The lower end plate of a leg brace's linear actuator, five a year. Datum: the screw axis at the plate's underside.

- Two fixed carbon rods, 9.5 mm, at y ±20, end flush with the underside. They may be cross-drilled.
- Two moving rods, 9.5 mm, at x ±20, slide in clip bushes that need a 12 mm seat, 6.5 mm long, open above, with 13.5 mm of room below.
- The screw's 6 mm tip runs in a bush 8 mm outside and 8 mm long, with a 12 × 1 mm flange flush with the top.
- Two M5 stop screws at (6, 7) and (-6, -7) are set and locked from below. They take up to 1,350 N together, downward.
- The stop must not slip along the rods.
- An M3 screw at (-16.3, -12), 5 mm up, holds a switch board's foot on the side face at 225 degrees.

The stop force decides how the plate holds its rods. A slit clamp on each rod, 13 mm high with an M3 screw, removes all play, but friction alone might creep. An M4 set screw therefore also enters a cross hole in each rod, where 675 N would bear with about 40 MPa.

I mill the plate from 6061 aluminium, 10 mm thick, as a square 40 mm across its faces with a round lobe at each rod. Thickness is kept where the stop screws need thread: their lock nuts sit in 13 mm recesses only 2 mm deep, which leaves 8 mm.

The bush seats must be 6.5 mm long, so the plate is opened to 13.5 mm from below for the other 3.5 mm. The centre is bored 8 mm, with a 1 mm recess for the tip bush's flange. One side face is tapped M3 for the board's foot, and another has a spare M3 hole.

The model, in build123d:

```python
"""Support plate."""

import math
from build123d import *

SIDES = (-1, 1)
MOUNT_FLAT = 25
ROD_HOLE = 9.53
ROD_R = 20
ROD_TURN = 45
ROD_PIN = (4, 8, 4.1, 0.5)  # a set screw pins each fixed rod, which stand at OUTPUT_RODS here: size, length, its hole in the rod, lead-in
PLATE_FACE, LOBE_R, PLATE_FILLET = 20, 8.5, 2.2
EAR_L, EAR_ROOT, EAR_SCREW, EAR_SEAT, SLIT = 11, ROD_R - LOBE_R, 7.5, 24, 1.5  # of the rod clamps
SPRING_PLATE_T = 6.5
SUPPORT_Z, SUPPORT_T, SUPPORT_BOSS = -175, 10, 13
SPARE_THREAD = 4  # of the M3 hole in its outer face
BUSH_D = 12
BARB_ROOM = 13.5
TIP_BUSH = (6, 8, 8, 12, 1)  # bore, outside, length, flange, its thickness
STOP_AT = (6, 7)
STOP_NUT_SEAT = (13, 2)
STRIP_SCREWS = [(-3, 4), (-10, 4), (-3, SUPPORT_Z + SUPPORT_T / 2)]  # of the switch board; only the last is in this plate
STRIP_SPACER = (3.2, 6, MOUNT_FLAT - PLATE_FACE)
COARSE = {1.6: 0.35, 2: 0.4, 3: 0.5, 4: 0.7, 5: 0.8, 6: 1}
UP, DOWN = (Align.CENTER, Align.CENTER, Align.MIN), (Align.CENTER, Align.CENTER, Align.MAX)


def facing(angle, radius, z, across=0):
    """A place on a face that looks away from the z axis: its z outward, its y upward."""
    return Rot(0, 0, angle + 90) * Pos(across, -radius, z) * Rot(90, 0, 0)


def ring(diameter, count, start=0):
    return [(diameter / 2 * math.cos(a), diameter / 2 * math.sin(a)) for a in (math.radians(start + 360 * k / count) for k in range(count))]


GUIDE_RODS, OUTPUT_RODS = ring(2 * ROD_R, 2), ring(2 * ROD_R, 2, 90)
STOPS = [(s * STOP_AT[0], s * STOP_AT[1]) for s in SIDES]
PIN_SEATS = [facing(90 * s, ROD_R + LOBE_R, SUPPORT_BOSS / 2) for s in SIDES]
STRIP = facing(180, MOUNT_FLAT, 0)
STRIP_SEATS = [STRIP * Pos(at) for at in STRIP_SCREWS]
SPARE_SEAT = facing(-ROD_TURN, PLATE_FACE, SUPPORT_T / 2)
SPACER_SEAT = Rot(0, 0, 90 - ROD_TURN) * Pos(0, 0, -SUPPORT_Z) * STRIP_SEATS[2] * Pos(0, 0, -STRIP_SPACER[2])  # on the support plate


def ear_seats(boss):
    """Where the two clamp screws of a plate bear."""
    return [facing(90 * s, EAR_SEAT, boss / 2, -s * EAR_SCREW) for s in SIDES]


def rounded(corners):
    """A face from corners (x, y, radius)."""
    with BuildSketch() as sketch:
        with BuildLine():
            FilletPolyline([c[:2] for c in corners], radius=[c[2] for c in corners], close=True)
        make_face()
    return sketch.sketch


def tapped(size, depth):
    """A blind tapped hole down from each current place, with the drilled length under the thread."""
    Cylinder(size / 2, depth, align=DOWN, mode=Mode.SUBTRACT)
    Cylinder((size - COARSE[size]) / 2, depth + 2 * COARSE[size], align=DOWN, mode=Mode.SUBTRACT)


def bored(diameter, depth, lead_in=0.0):
    """A flat-bottomed hole down from each current place."""
    Cylinder(diameter / 2, depth, align=DOWN, mode=Mode.SUBTRACT)
    if lead_in:
        Cone(diameter / 2, diameter / 2 + lead_in, lead_in, align=DOWN, mode=Mode.SUBTRACT)


def clamp_bosses(back=LOBE_R):
    """Round each clamped rod, with the ear for its screw; with no back, the ears alone."""
    top = ROD_R + LOBE_R
    with BuildSketch() as bosses:
        add(rounded([(-back, EAR_ROOT, back), (EAR_L, EAR_ROOT, 1.5), (EAR_L, top, 1.5), (-back, top, back)]))
        mirror(about=Plane.XZ)
    return bosses.sketch


def plate_outline():
    with BuildSketch() as outline:
        Rectangle(2 * PLATE_FACE, 2 * PLATE_FACE, rotation=45)
        with Locations(*GUIDE_RODS, *OUTPUT_RODS):
            Circle(LOBE_R)
        add(clamp_bosses(0))
        fillet([v for v in outline.vertices() if abs(abs(v.X) + abs(v.Y) - PLATE_FACE * math.sqrt(2)) < 0.01], PLATE_FILLET)
    return outline.sketch


EAR_THREAD = 11
SPACER_THREAD = 6


def clamp_plate(thickness, boss, centre_hole):
    """A plate that is clamped on the two rods along y and has bush seats for the two along x."""
    with BuildPart() as plate:
        extrude(plate_outline(), thickness)
        extrude(Pos(0, 0, thickness) * clamp_bosses(), boss - thickness, dir=(0, 0, 1))
        for points, diameter, top in ((GUIDE_RODS, BUSH_D, thickness), (OUTPUT_RODS, ROD_HOLE, boss), ([(0, 0)], centre_hole, thickness)):
            with Locations(*[(x, y, top) for x, y in points], *[Pos(x, y) * Rot(180, 0, 0) for x, y in points]):
                bored(diameter, top, 0.3)
        with Locations(*OUTPUT_RODS):
            Box(EAR_L + 1, SLIT, boss, align=(Align.MIN, Align.CENTER, Align.MIN), mode=Mode.SUBTRACT)
        with Locations(*ear_seats(boss)):
            Cylinder(6 / 2, LOBE_R, align=UP, mode=Mode.SUBTRACT)
            bored(3.4, EAR_SEAT - ROD_R)
            tapped(3, EAR_THREAD)
    return plate.part


with BuildPart() as plate:
    add(clamp_plate(SUPPORT_T, SUPPORT_BOSS, TIP_BUSH[1]))
    with Locations(*[Pos(at) * Rot(180, 0, 0) for at in GUIDE_RODS]):
        bored(BARB_ROOM, SUPPORT_T - SPRING_PLATE_T)
    with Locations((0, 0, SUPPORT_T)):
        bored(TIP_BUSH[3] + 0.2, TIP_BUSH[4])
    with Locations(*[Pos(at) * Rot(180, 0, 0) for at in STOPS]):
        CounterBoreHole(5 / 2, STOP_NUT_SEAT[0] / 2, STOP_NUT_SEAT[1])  # tapped M5
    with Locations(*PIN_SEATS):
        bored(ROD_PIN[0], LOBE_R)  # tapped
    with Locations(SPACER_SEAT):
        tapped(3, SPACER_THREAD)
    with Locations(SPARE_SEAT):
        tapped(3, SPARE_THREAD)

result = plate.part
```
